Two finger levers share a pivot and spring to grip a burette; this one lies nearer the clamp body. Datum: pivot axis, x outward, z toward user, z = 0 at the body's rear rim, jaw shut.

- Runs on an 11.95 mm sleeve between faces at z = 6.35 and −2.
- Carries a soft sleeve, bore 6.3 × 16 mm, at (30.8, −49.2), z = 5.3.
- Shut stop: body wall through (15.4, 0) and (24.9, −53.8).
- Opens 37° to a 3 mm radius peg at (−19.5, 0); 70 N.
- Passes under the body wall: hub below z = 6.8, arm below 4.2.
- Spring: 22 mm outside, 16.9 mm bore when wound, 911 N mm; leg at z = 3.1 from (3, 9.3) to (−8.4, 13).
- Off the body, it must retain the other arm, edge (−6.9, 8.8) to (15.3, 22.7), z = 0 to 3.
- Finger force: 16 N to open, 25 N abuse.
- 40,000 yearly; splashes.

Post, finger tab and spring housing can all lie along one pull, so the lever is die cast in aluminium A380 without slides. Its bore is reamed to 12 mm, leaving 0.05 mm of play on the sleeve.

The hub is 13.3 mm in radius and 6.2 mm high, which clears the body. Its pocket holds the spring round a 15 mm arbor, and a short skirt keeps splashes off the coil. A tail grooved for the spring leg also meets the peg.

The 3 mm arm passes under the wall. Its finger crook is 70 mm from the pivot, so 911 N mm needs 13 N. A 25 N push bends the arm to about 30 MPa. A 6.6 mm radius pad under the post makes the shut stop.

A 4 mm wide catch lies 0.6 mm outside the other arm. It holds the wound pair together before fitting, and moves away from that arm as the jaws open.

The model, in build123d:

```python
"""Inner lever."""

from math import atan2, degrees, radians, tan
from build123d import *

DRAFT, CORE_DRAFT, DEEP_DRAFT, EDGE_R, ROOT_R = 2, 3, 1.5, 0.6, 0.5
UPRIGHT = (Align.CENTER, Align.CENTER, Align.MIN)
POST = Vector(81, 55)
CORNER_R = 7
END_LEAN = 10
POST_D, POST_TOP, POST_CORE_D, POST_CORE_Z = 7, 21, 4, 11
KNURLS, KNURL_R, KNURL_H, KNURL_L = 6, 0.9, 0.3, 11
END_TOP = POST + Vector(CORNER_R, 0).rotate(Axis.Z, -END_LEAN)
PIVOT_X = 63
BORE_D = 12
END_PLAY = 0.15
ARM_ANGLE, ARM_W, ARM_T, SPUR_L, NOTCH_L, BAY_R = 38, 8.5, 3, 39.2, 35, 13  # the arm's inner edge runs through the pivot
PAD_R, PAD_Z, PAD_SETBACK = 6.6, 5.3, 3.5
JAW = END_TOP + Vector(PAD_R, -PAD_SETBACK).rotate(Axis.Z, -END_LEAN) - Vector(PIVOT_X, 0)  # the pad rests on the end wall
TAB_FOOT, TAB_KNEE, TAB_TIP, TAB_LIP, TAB_CROOK, TAB_ROOT = TAB = [
    Vector(41.5, 40.3), Vector(54.3, 42.5), Vector(63.8, 55.4), Vector(61.6, 56.9), Vector(52.8, 46.1), Vector(40.5, 45)]
TAB_H, TAB_RADII = 10, (1.1, 8, 1.1, 1.1, 4, 1.1)
HUB_R = 13.3
HUB_GAP = 2
HUB_H, HUB_LOW, HUB_PLAY, HUB_BLEND_R, FLARE_L, FLARE_W = 6.2, 3.5, 0.6, 4, 26, 11.2
FLOOR = 1.5
POCKET_R = 11.7
ARBOR_D = 15
CATCH_L, CATCH_W = 12, 4
SKIRT_Z = HUB_PLAY - HUB_GAP
WIRE = 2
COIL_R = 9.75
LEG_L, LEG_ANGLE, LEG_PLAY = 12, 72, 0.2
TAIL_L = 13.5
TAIL_R = 3


def drafted(depth, angle=DRAFT):
    """How far a wall leans over its depth."""
    return depth * tan(radians(angle))


def along_arm(length, across=0):
    return Vector(length, across).rotate(Axis.Z, ARM_ANGLE)


def rounded_polygon(*corners):
    """A polygon from (point, radius) pairs."""
    with BuildSketch() as polygon:
        Polygon(*(point for point, _ in corners), align=None)
        for point, r in corners:
            if r:
                fillet(polygon.vertices().sort_by_distance(point)[0], r)
    return polygon.sketch


def post(d, height):
    with BuildPart() as part:
        Cone(d / 2, d / 2 - drafted(height, DEEP_DRAFT), height, align=UPRIGHT)
        fillet(part.edges().sort_by(Axis.Z)[-1], 2)
    return part.part


def knurl():
    with BuildPart() as ribs, PolarLocations(POST_D / 2 + KNURL_H - KNURL_R, KNURLS):  # they bite into the sleeve
        Cone(KNURL_R, KNURL_R - drafted(KNURL_L, DEEP_DRAFT), KNURL_L, align=UPRIGHT)
    return ribs.part


def post_core():
    with BuildPart() as core:
        Cone(POST_CORE_D / 2, POST_CORE_D / 2 - drafted(POST_CORE_Z, CORE_DRAFT), POST_CORE_Z, align=UPRIGHT)
        fillet(core.edges().sort_by(Axis.Z)[-1], 1)
    return core.part


def lever_arm():
    """Flat arm with its finger tab, pad and post."""
    spur = along_arm(SPUR_L)
    with BuildPart() as flat:
        with BuildSketch():
            add(rounded_polygon(((0, 0), 0), (spur, 1), ((spur.X, TAB_FOOT.Y - 1.5), BAY_R), (TAB_FOOT + (3, 0.7), 0),
                                (TAB_ROOT + (3, 0.1), 0), ((JAW.X + PAD_R, TAB_ROOT.Y - 0.3), 2.5), (JAW + (PAD_R - 0.5, 0), 0),
                                (JAW - (PAD_R - 0.3, 0), 0), (along_arm(NOTCH_L, ARM_W), 1), (along_arm(FLARE_L, ARM_W), 20),
                                (along_arm(0, FLARE_W), 0)))
        extrude(amount=ARM_T, taper=DRAFT)
        fillet(flat.edges().group_by(Axis.Z)[-1], EDGE_R)
    with BuildPart() as arm:
        extrude(rounded_polygon(*zip(TAB, TAB_RADII)), TAB_H, taper=DEEP_DRAFT)
        fillet(arm.edges().group_by(Axis.Z)[-1], EDGE_R)
        with BuildSketch(), Locations(JAW):
            Circle(PAD_R)
        extrude(amount=PAD_Z, taper=DRAFT)
        fillet(arm.edges(Select.LAST).sort_by(Axis.Z)[-1], EDGE_R)
        add(flat)
        with Locations(JAW + (0, 0, PAD_Z)):
            add(post(POST_D, POST_TOP - PAD_Z))
        fillet(arm.edges(Select.LAST).sort_by(Axis.Z)[0], ROOT_R)
        with Locations(JAW):
            add(Pos(Z=PAD_Z) * knurl())
            add(post_core(), mode=Mode.SUBTRACT)
    return arm.part


def arm_root(length):
    return rounded_polygon(((0, 0), 0), (along_arm(length), 0), (along_arm(length, ARM_W), 0), (along_arm(0, FLARE_W), 0))


def along_leg(length, r, shift=0):
    """A strip of half-width r along the spring leg."""
    with BuildSketch() as strip, Locations(Rot(Z=-LEG_ANGLE) * Pos(COIL_R - shift, -length / 2)):
        SlotCenterToCenter(length, 2 * r, rotation=90)
    return strip.sketch


def spring_pocket(depth):
    with BuildPart() as groove:  # the leg bears on its outer wall
        extrude(along_leg(LEG_L, WIRE / 2 + LEG_PLAY + drafted(depth - 1, CORE_DRAFT), LEG_PLAY), depth, taper=CORE_DRAFT)
        fillet(groove.edges().group_by(Axis.Z)[-1], ROOT_R)
    with BuildPart() as pocket:  # room for the coil round an arbor
        with BuildSketch(Plane.XZ):
            add(rounded_polygon(((ARBOR_D / 2, 0), 0), ((POCKET_R + drafted(depth, CORE_DRAFT), 0), 0), ((POCKET_R, depth), 1),
                                ((ARBOR_D / 2 + drafted(depth), depth), 1)))
        revolve()
        add(groove)
    return pocket.part


def catch_plan():
    """A finger just behind the other lever's arm; it keeps the pair wound while it is off the body."""
    back_angle = ARM_ANGLE - degrees(atan2(FLARE_W - ARM_W, FLARE_L))
    root = Vector(0, -FLARE_W - HUB_PLAY - CATCH_W / 2).rotate(Axis.Z, -ARM_ANGLE)
    with BuildSketch() as plan, Locations(Pos(root) * Rot(Z=-back_angle) * Pos(CATCH_L / 2, 0)):
        SlotCenterToCenter(CATCH_L, CATCH_W)
    return plan.sketch


def hub_pocket():
    return Pos(Z=SKIRT_Z) * spring_pocket(HUB_H - FLOOR - SKIRT_Z)


bored = True

with BuildPart() as lever:
    with BuildSketch() as hub:
        Circle(HUB_R)
        add(along_leg(TAIL_L, TAIL_R))
        fillet(hub.vertices().sort_by_distance(Vector(COIL_R - TAIL_R, -POCKET_R).rotate(Axis.Z, -LEG_ANGLE))[0], 1.2)
    extrude(amount=HUB_H)
    draft(lever.faces().filter_by(Plane.XY, reverse=True), Plane.XY, DRAFT)
    extrude(hub.sketch, SKIRT_Z, taper=DRAFT)  # a skirt keeps splashes off the spring
    with BuildSketch() as root:  # low enough to turn under the end wall
        Circle(HUB_R - 0.5)
        add(arm_root(HUB_R + HUB_BLEND_R))
        fillet(root.vertices().sort_by_distance(along_arm(HUB_R))[0], HUB_BLEND_R)
    extrude(amount=HUB_LOW, taper=DRAFT)
    with BuildSketch(Plane.XY.offset(SKIRT_Z)):  # the arbor reaches back to the other lever's
        Circle(ARBOR_D / 2)
    extrude(amount=END_PLAY - HUB_PLAY, taper=CORE_DRAFT)
    extrude(catch_plan(), ARM_T, dir=(0, 0, 1), taper=DRAFT)
    add(lever_arm())
    add(hub_pocket(), mode=Mode.SUBTRACT)
    if bored:
        Hole(BORE_D / 2)
    mirror(about=Plane.XZ, mode=Mode.REPLACE)

result = lever.part
```
